Top of a turbomolecular pump's rotor. Its two blade rows must take in 210 l/s of nitrogen, and it carries the spinning half of a magnetic bearing. Heights are from the disc below.

- Shaft: 20.07 mm seat up to 9.5 mm, then a 5.7 mm tip.
- Magnets: three brittle samarium-cobalt rings, 28 mm bore, 34 mm outside, 4 mm high, stacked from 18.5 mm. A 2.5 mm retaining ring follows.
- Fixed post inside: 27 mm across, down to 11 mm. Its 36 mm collar comes down to 34 mm.
- Fixed vane rows: 48 mm bore, at 0.8 to 6.6 and 16.3 to 22.1 mm. They slide in sideways, 0.5 mm higher.
- Fixed wall: 106 mm bore.
- Upper balancing weights: M3 x 4 set screws, from above.
- 60,000 rpm, clockwise from above; 90 °C; 1e-8 mbar, so no trapped gas.
- 1,500 a year.

Between a 56 mm root and 104 mm tips lie 60 cm². Nitrogen strikes them at 60 × 11.8 = 710 l/s, so the rows must keep 30%. I use 18 steep blades per row, at 35°, which leave wide openings. The rows are 8 mm high and start at 7.5 and 23 mm, clear of the fixed vanes. Their roots carry 2,760 × (327² − 176²) / 2 = 105 MPa.

Spinning freely, the magnets would see 8,300 × 97² = 78 MPa of tension on average and crack. Their seat is therefore 33.9 mm, 0.1 mm tight, and squeezes them. Both rows are one piece with it, so their metal stiffens the seat. Below it a 29 mm well clears the post by 1 mm.

The 20 mm bore is shrunk on the shaft. 2618 keeps its strength after heating to 200 °C for that.

Eight M3 holes on a 50 mm circle pass right through the upper rim, so no gas is trapped under a screw.

The head is turned, then the blades are milled on five axes.

The part in CadQuery (millimetres):

```python
"""Rotor head."""

import cadquery as cq
from math import radians, sin, tan

EDGE, FINE_EDGE = 0.5, 0.3
M3_D, M3_CORE = 3, 2.5
SEAT_D = 20
HEAD_D = 42
TIP_D = 104
BLADE_LAND = 0.2
PITCH, ROW, ROOT, HUB, BLADES, ANGLE, THICK = 15.5, 8, 56, 46, 18, 35, 1
BALANCE_PCD = 50
BALANCE_HOLES = 8
BALANCE_TAP = 5
HEAD_H, HEAD_FLOOR, HEAD_WELL, HEAD_LEDGE, HEAD_ROW = 33, 9.5, 29, 18.5, 2 * PITCH
MAGNET_GRIP = 0.1  # keeps the outer magnets squeezed at full speed and 90 C
OUTER_MAGNET = (28, 34)


def blade_row(lift=0):
    """The blades of a disc, sunk into its rim."""
    slope = radians(ANGLE)
    half_width = ((ROW - 2 * BLADE_LAND) / tan(slope) + THICK / sin(slope)) / 2
    corner = (ROW / tan(slope) - THICK / sin(slope)) / 2
    top = ROW / 2
    blade = (
        cq.Workplane("YZ", origin=(ROOT / 2 - 2, 0, PITCH - ROW / 2))
        .polyline([
            (-half_width, top), (-corner, top), (half_width, BLADE_LAND - top),
            (half_width, -top), (corner, -top), (-half_width, top - BLADE_LAND),
        ])
        .close()
        .extrude(TIP_D / 2)
        .intersect(cq.Workplane("XY").circle(TIP_D / 2).extrude(2 * PITCH))
        .val()
    )
    return (
        cq.Workplane("XY", origin=(0, 0, lift))
        .polarArray(0, 0, 360, BLADES)
        .eachpoint(lambda loc: blade.moved(loc))
    )


def head_blank(d=TIP_D):
    seat, under = OUTER_MAGNET[1] - MAGNET_GRIP, PITCH - ROW
    return (
        cq.Workplane("XZ")
        .polyline([
            (SEAT_D / 2, FINE_EDGE), (SEAT_D / 2 + FINE_EDGE, 0),
            (HUB / 2, 0), (HUB / 2, under), (d / 2, under), (d / 2, PITCH), (HUB / 2, PITCH),
            (HUB / 2, PITCH + under), (d / 2, PITCH + under), (d / 2, HEAD_ROW), (HEAD_D / 2, HEAD_ROW),
            (HEAD_D / 2, HEAD_H - EDGE), (HEAD_D / 2 - EDGE, HEAD_H),
            (seat / 2 + FINE_EDGE, HEAD_H), (seat / 2, HEAD_H - FINE_EDGE),
            (seat / 2, HEAD_LEDGE), (HEAD_WELL / 2, HEAD_LEDGE),
            (HEAD_WELL / 2, HEAD_FLOOR), (SEAT_D / 2, HEAD_FLOOR),
        ])
        .close()
        .revolve(360, (0, 0, 0), (0, 1, 0))
    )


# Both upper rows are one piece with the head, which stiffens the magnets' seat
p = head_blank(ROOT).union(blade_row()).union(blade_row(PITCH))

# the upper balancing plane
result = (
    p.copyWorkplane(cq.Workplane("XY", origin=(0, 0, HEAD_ROW)))
    .polarArray(BALANCE_PCD / 2, 0, 360, BALANCE_HOLES)
    .cboreHole(M3_CORE, M3_D, BALANCE_TAP, ROW + EDGE)
)
```
